- One of two equal supports in which a robot's spring balancer swings through about 40°.
- Datum: centre of the swing axis, at the bracket's middle.
- A 50 mm trunnion turns in a needle bearing, 62 outside and 25 wide. A 7 mm seal and an 8 mm end cap share its bore.
- The balancer's shoulder stands 27 mm to one side of the datum, with a 2 mm thrust washer before it.
- The robot's frame offers a level machined pad, 194 × 94 mm, its centre 135 mm forward of the datum and 288 mm below. It has four tapped M16 holes, 72 and 208 mm forward of the datum and 28 mm to either side.
- Worst load: 14.7 kN on each bracket, forward and 27° upward.
- Painted machinery in a dusty hall.
- 3,000 a year.

The pull acts 288 mm above the pad and tries to tip the bracket forward. About the foot's front edge that is 5.3 kNm. Four M16 screws hold the foot, and the rear pair, 158 mm from that edge, takes about 17 kN per screw.

Ductile iron, sand cast flat, gives hub, web and foot in one piece. The parting runs through the middle of the 22 mm web, so both halves draw, with 1.2° of draft on the foot and 2° elsewhere, and a core opens the bore.

The hub is 50 mm wide, which leaves 2 mm for the thrust washer and holds bearing, seal and cap in one straight bore, machined to 61.99 mm for a light press. The foot is 190 × 90 mm. Its screw lands are milled down to 24 mm beside the web, so that the heads sit square. The bracket is symmetrical, so it serves either side. The seal goes in from the balancer's side and the cap from outside, so both ends of the bore have a 0.8 mm chamfer: with only one, seal or cap would meet a sharp end, which can shave its rubber.

CAD program (FreeCAD, mm):

```python
"""Cradle bracket. The origin is the brief's datum; x points forward, y up, and the bore runs along z."""

import math
import FreeCAD as App
import Part
from FreeCAD import Vector

DRAFT = 2
RING_FIT = 0.012  # of a bearing's rings: k5 on the shaft and N7 in the housing
LEAD_IN = 0.8
CLEARANCE = {3: 3.2, 4: 4.5, 5: 5.5, 6: 6.6, 8: 9, 10: 11, 12: 13.5, 16: 17.5, 24: 30}

NEEDLE_BEARING_OUTER = 62  # needle roller bearing NK 50/25 50x62x25
DECK_PADS = 402
ANCHOR_X = -370
ANCHOR_Z = 690
CRADLE_SPAN, CRADLE_FOOT, CRADLE_FOOT_X = 185, (190, 90, 26), -235
CRADLE_GRIP = CRADLE_FOOT[2] - 2
TRUNNION_FACE = 158
THRUST_T = 2
CRADLE_HALF, CRADLE_HUB_R, CRADLE_WEB = CRADLE_SPAN - TRUNNION_FACE - THRUST_T, 52, 22
CRADLE_SOLE = Vector(CRADLE_FOOT_X - ANCHOR_X, DECK_PADS - ANCHOR_Z, 0)
CRADLE_HOLES = [(dx + 5, dz) for dx in (-68, 68) for dz in (-28, 28)]
FOOT_DRAFT = 1.2
FOOT_CORNER_R = 3
LAND_Z = 14  # the screw lands lie outside this, on both sides of the web

x, y = CRADLE_SOLE.x, CRADLE_SOLE.y
length, width, height = CRADLE_FOOT
Z = Vector(0, 0, 1)


def inset(points, d):
    """The corners of a convex anticlockwise polygon, with its sides moved inward by d."""
    moved = []
    for before, p, after in zip(points[-1:] + points[:-1], points, points[1:] + points[:1]):
        u = (p - before).normalize()
        v = (after - p).normalize()
        moved.append(p + (v - u) * (d / u.cross(v).z))
    return moved


def foot_section(z):
    """The drafted outline of the foot at height z, with rounded upper corners."""
    lean = z * math.tan(math.radians(FOOT_DRAFT))
    r = FOOT_CORNER_R - lean
    x0, x1 = x - length / 2 + lean, x + length / 2 - lean
    y1 = y + height - FOOT_CORNER_R
    return Part.Wire([
        Part.makeLine(Vector(x0, y, z), Vector(x1, y, z)),
        Part.makeLine(Vector(x1, y, z), Vector(x1, y1, z)),
        Part.makeCircle(r, Vector(x1 - r, y1, z), Z, 0, 90),
        Part.makeLine(Vector(x1 - r, y1 + r, z), Vector(x0 + r, y1 + r, z)),
        Part.makeCircle(r, Vector(x0 + r, y1, z), Z, 90, 180),
        Part.makeLine(Vector(x0, y1, z), Vector(x0, y, z)),
    ])


# Web, with a rounded far edge
web_h = CRADLE_WEB / 2
lean = math.tan(math.radians(DRAFT))
base = [Vector(-38, -10, 0), Vector(x - length / 2 + 8, y + 10, 0),
        Vector(x + length / 2 - 8, y + 10, 0), Vector(32, 24, 0)]
top = [p + Vector(0, 0, web_h) for p in inset(base, web_h * lean)]
web = Part.makeLoft([Part.makePolygon(base + base[:1]), Part.makePolygon(top + top[:1])], True, True)
web = web.makeFillet(4, [e for e in web.Edges if e.CenterOfMass.z > web_h - 0.01])

# Hub and foot
hub = Part.makeCone(CRADLE_HUB_R, CRADLE_HUB_R - CRADLE_HALF * lean, CRADLE_HALF)
foot = Part.makeLoft([foot_section(0), foot_section(width / 2)], True, True)

half = web.fuse(hub).fuse(foot)
bracket = half.fuse(half.mirror(Vector(0, 0, 0), Z)).removeSplitter()

# Bearing seat
seat_r = (NEEDLE_BEARING_OUTER - RING_FIT) / 2
bracket = bracket.cut(Part.makeCylinder(seat_r, 2 * CRADLE_HALF + 2, Vector(0, 0, -CRADLE_HALF - 1)))
# leaves LEAD_IN on the seat's far end: seal and cap go in from opposite ends
bracket = bracket.cut(Part.makeCone(seat_r + LEAD_IN, seat_r, LEAD_IN, Vector(0, 0, -CRADLE_HALF)))
bracket = bracket.cut(Part.makeCone(seat_r, seat_r + LEAD_IN, LEAD_IN, Vector(0, 0, CRADLE_HALF - LEAD_IN)))

# Screw lands
land_w = width / 2 + 1 - LAND_Z
for z in (LAND_Z, -LAND_Z - land_w):
    bracket = bracket.cut(Part.makeBox(length + 30, 24, land_w, Vector(x - length / 2 - 15, y + CRADLE_GRIP, z)))

# Cradle screws
for dx, dz in CRADLE_HOLES:
    bracket = bracket.cut(Part.makeCylinder(CLEARANCE[16] / 2, height + 1, Vector(x + dx, y - 1, dz), Vector(0, 1, 0)))

result = bracket.removeSplitter()
Part.show(result)
```
